In the track tensioner, a sliding tube guides a fork that holds the idler wheel. I need the piece that joins tube, fork arms and tension screw.

Use the tube's axis and its front end as datum. The tube is 67 wide and 47 high and comes from behind. Two fork arms, 70 high and centred on the axis, run forward from the datum with inner faces 100.6 apart. The M24 tension screw lies parallel to the axis, 70 above it, and must be held fast in your piece.

The idler is 260 across and its axle is 161 ahead. Horns of the upper track run pass at 110 above the axis. When the fork is fully drawn back, your piece stops it against the end of the frame beam, 80 wide and 60 high.

The screw pushes with up to 25.7 kN. Make it for 200 a year, in mud.

Everything meets in one plane, so a single thick plate can do the job, laser-cut from S355 and then tapped M24. A thin nut behind the plate can lock the screw.

Thickness comes first. The idler's rim leaves 31 ahead of the tube's end; 25 keeps 6 clear and gives the screw about one diameter of thread. The screw's thrust acts 46.5 above the tube's top edge. Across the full width there, 25.7 kN × 46.5 / 10,480 mm³ gives 114 MPa, even without counting the arms' support.

The plate is 100.6 wide, to fit between the arms and be welded to them. It reaches 35 below the axis, level with the arms, and covers the beam's end as a stop. That leaves no room there for a fillet weld round the tube: the beam's bore clears the tube by only 1.5 a side, so a fillet of 5 would strike the beam and stop the fork at least 3.5 early. So a bevel weld through the tube's whole 4.5 wall joins the two, ground flush with the tube's faces right up to the plate. I ask the tube's designer to bevel its front end for this, at 45° all round, from the outside down to the inner edge. The tube keeps its length, and the plate's back stays flat.

Above the arms its sides stay upright for 12, then taper toward a head 52 wide before rounding. The head ends at 96, with 14 of metal above the thread and 14 below the passing horns. Its corners are rounded by 15.

CAD program (build123d, mm):

```python
"""Fork crown."""

from build123d import *

PLATE_T = 12
IDLER_SHOULDER = 50
FORK_PLAY = 0.3
M24 = 24
FORK_IN = IDLER_SHOULDER + FORK_PLAY
FORK_H = 70
CROWN_T = 25
CROWN_HEAD = 26
SCREW_UP = 70


def outline(points, plane=Plane.XY, radii=None):
    """A closed polygon; radii rounds corners by their index."""
    with BuildSketch() as s:
        with BuildLine():
            Polyline(*points, close=True)
        make_face()
        for index, radius in (radii or {}).items():
            fillet(s.vertices().sort_by_distance((*points[index], 0))[0], radius)
    return plane * s.sketch


low, head = FORK_H / 2, SCREW_UP + CROWN_HEAD
half = [(FORK_IN, -low), (FORK_IN, low + PLATE_T), (CROWN_HEAD, head)]
# The tube's bevelled end is welded to the back, z = 0, and the weld ground flush, so that the back can stop on the beam.
with BuildPart() as p:
    extrude(outline(half + [(-x, y) for x, y in reversed(half)], radii={2: 15, 3: 15}), CROWN_T)
    with Locations((0, SCREW_UP)):
        Hole(M24 / 2)

result = p.part
```
